In a loading arm's base, a 22 mm cable bundle climbs through a hollow, grease-filled reducer; this part keeps grease and leads apart. Take the deck's seat for the reducer as datum. The deck has a 45 mm bore, 19 deep, and four M5 threads on a 61 circle. Over it the reducer leaves a pocket 93 across and 13 high, then a 48 mm bore. A 45 x 55 x 7 lip seal in the turret sits 99 to 106 up and turns round the part at up to 33 rpm; the turret, with a 46 mm hole that ends 115 up, is lowered over it blind, up to 1.5 mm off centre. Polymer bushes, 36 outside and 16 long, go in both mouths. 200 a year.

The part stands still while a seal runs on it, so it is one piece of C45, turned from bar. The outside is 45 for the seal, which leaves 1.5 all round in the reducer's bore. The bore is 36 for the bushes, so the wall is 4.5.

Below the datum an 11 mm pilot with an O-ring groove centres the tube and closes the deck; 3 mm of wall remain under the groove. A flange of 76 x 6 takes the four screws. With M5 heads it stands 11 high in the 13 mm pocket.

The seal's land is induction hardened and ground without lead, since a spiral would pump grease past the lip. The top ends 120 up, beyond the turret's hole, and its last 7 mm taper from 45 to 41. That 16° cone opens the lip as the turret comes down off centre.

The part in CadQuery (millimetres):

```python
"""Cable tube."""

import cadquery as cq

FIT = 0.04  # clearance of a pilot, off the shaft
CLEAR = {3: 3.4, 4: 4.5, 5: 5.5, 6: 6.6, 8: 9, 10: 11}
CORD_DEPTH = 1.5
CORD_WIDTH = 2.7

TUBE_D, TUBE_BORE, TUBE_FLANGE, TUBE_FLANGE_THICK, TUBE_CIRCLE, TUBE_PILOT, TUBE_LENGTH = 45, 36, 76, 6, 61, 11, 120
TUBE_NOSE = (41, 7)  # a cone of 16 degrees opens the seal's lip, while the reducer's bore guides the turret within 1.5


def groove(d, z):
    """An O-ring's groove in a pilot, from z up."""
    return [(d - FIT, z), (d - 2 * CORD_DEPTH, z), (d - 2 * CORD_DEPTH, z + CORD_WIDTH), (d - FIT, z + CORD_WIDTH)]


TUBE_GROOVE_Z = -8
BORE_CHAMFER, PILOT_CHAMFER, FLANGE_CHAMFER = 1, 0.8, 0.5

# turned outline, as (diameter, z)
CABLE_TUBE = [
    (TUBE_BORE, -TUBE_PILOT + BORE_CHAMFER),
    (TUBE_BORE + 2 * BORE_CHAMFER, -TUBE_PILOT),
    (TUBE_D - FIT - 2 * PILOT_CHAMFER, -TUBE_PILOT),
    (TUBE_D - FIT, -TUBE_PILOT + PILOT_CHAMFER),
    *groove(TUBE_D, TUBE_GROOVE_Z),
    (TUBE_D - FIT, 0),
    (TUBE_FLANGE - 2 * FLANGE_CHAMFER, 0),
    (TUBE_FLANGE, FLANGE_CHAMFER),
    (TUBE_FLANGE, TUBE_FLANGE_THICK - FLANGE_CHAMFER),
    (TUBE_FLANGE - 2 * FLANGE_CHAMFER, TUBE_FLANGE_THICK),
    (TUBE_D, TUBE_FLANGE_THICK),
    (TUBE_D, TUBE_LENGTH - TUBE_NOSE[1]),
    (TUBE_NOSE[0], TUBE_LENGTH),
    (TUBE_BORE + 2 * BORE_CHAMFER, TUBE_LENGTH),
    (TUBE_BORE, TUBE_LENGTH - BORE_CHAMFER),
]

tube = (
    cq.Workplane("XZ")
    .polyline([(d / 2, z) for d, z in CABLE_TUBE])
    .close()
    .revolve(360, (0, 0, 0), (0, 1, 0))
)

tube_holes = (
    cq.Workplane("XY")
    .polarArray(TUBE_CIRCLE / 2, 45, 360, 4)
    .circle(CLEAR[5] / 2)
    .extrude(TUBE_FLANGE_THICK)
)

result = tube.cut(tube_holes)
```
